A small electromagnet swings the stirring wire of an osmometer. Its coil pulls a steel clapper on a leaf spring, near 42 Hz. This part leads the magnetic flux through the coil to the clapper and also limits the swing.

- A steel frame closes the circuit at the rear. It has a 3.4 mm hole on the coil's axis for an M3 x 8 screw and is 3 mm thick there.
- At rest the clapper's face is 31 mm in front of the frame's inner face. The clapper is 17 mm wide, reaches 5 mm above the coil's axis and turns about a line 8 mm below it.
- It must stop against this part after 4 to 5° of swing.
- The bobbin has an 8 mm bore, is 27.8 mm long and must be held against the frame.
- The coil has 1,400 turns and gets pulses of 0.35 A.
- It works in dry air at 15 to 30 °C, under a cover. 800 are needed a year.

Flux and swing both depend on the gap in front of the clapper. The core is 30 mm long, which leaves 1 mm. The clapper meets the upper edge of the 10 mm pole, 8 + 5 = 13 mm above its turning line, so it stops at atan(1/13) = 4.4°.

The pole is wider than the 7.9 mm shank to spread the pull, and it traps the bobbin against the frame with 0.2 mm to spare. A chamfer at the rear leads the shank into the bobbin.

With the clapper at rest and the whole drive across the 1 mm gap, the pole carries at most 4π x 10⁻⁷ x 1,400 x 0.35 / 0.001 = 0.62 T. The narrowest steel is round the M3 thread at the chamfered end, which is 7.2 mm across: 0.62 x 78.5 / 34 = 1.4 T, still short of saturation.

Free-cutting steel is soft enough magnetically and turns quickly. Zinc plating keeps it from rusting. The thread is 7 mm deep, and the screw uses 5 mm of it.

CAD program (build123d, mm):

```python
"""Coil core. The pole's face lies on z = 0, and the rear end meets the frame at z = 30."""

from collections import namedtuple
from math import radians, tan
from build123d import *

Z = Vector(0, 0, 1)
CUT = Mode.SUBTRACT
PITCH = {3: 0.5, 4: 0.7, 5: 0.8, 6: 1, 12: 1}
Bore = namedtuple("Bore", "kind d depth way places through", defaults=[False])  # kind: drill, flat, ream or tap
CORE = [(3.6, 30), (3.95, 29.6), (3.95, 2), (5, 2), (5, 0)]
CORE_HOLES = [Bore("tap", 3, 7, -Z, [(0, 0, CORE[0][1])])]


def aim(point, way):
    return Plane(point, z_dir=way).location


def outline(points, plane):
    """A polygon; a third number rounds that corner."""
    with BuildSketch(plane) as sketch:
        Polygon(*[p[:2] for p in points], align=None)
        for p in points:
            if len(p) == 3:
                fillet(sketch.vertices().sort_by_distance((*p[:2], 0))[0], p[2])
    return sketch.sketch


def turned(points, mode=Mode.ADD):
    revolve(outline(points, Plane.XZ), Axis.Z, mode=mode)


def to_axis(profile, bore=0):
    return [(bore / 2, profile[0][1]), *profile, (bore / 2, profile[-1][1])]


def drill(bores):
    for b in bores:
        steps = [(b.d / 2, 0), (b.d / 2, b.depth)]
        if b.kind == "tap" and not b.through:
            steps += [((b.d - PITCH[b.d]) / 2, b.depth + n * PITCH[b.d]) for n in (0, 3)]
        point = 0 if b.through or b.kind == "flat" else steps[-1][0] * tan(radians(31))
        with BuildPart() as tool:
            turned([(0, 0), *steps, (0, steps[-1][1] + point)])
        add([aim(p, b.way) * tool.part for p in b.places], mode=CUT)


with BuildPart() as p:
    turned(to_axis(CORE))
    drill(CORE_HOLES)

result = p.part
```
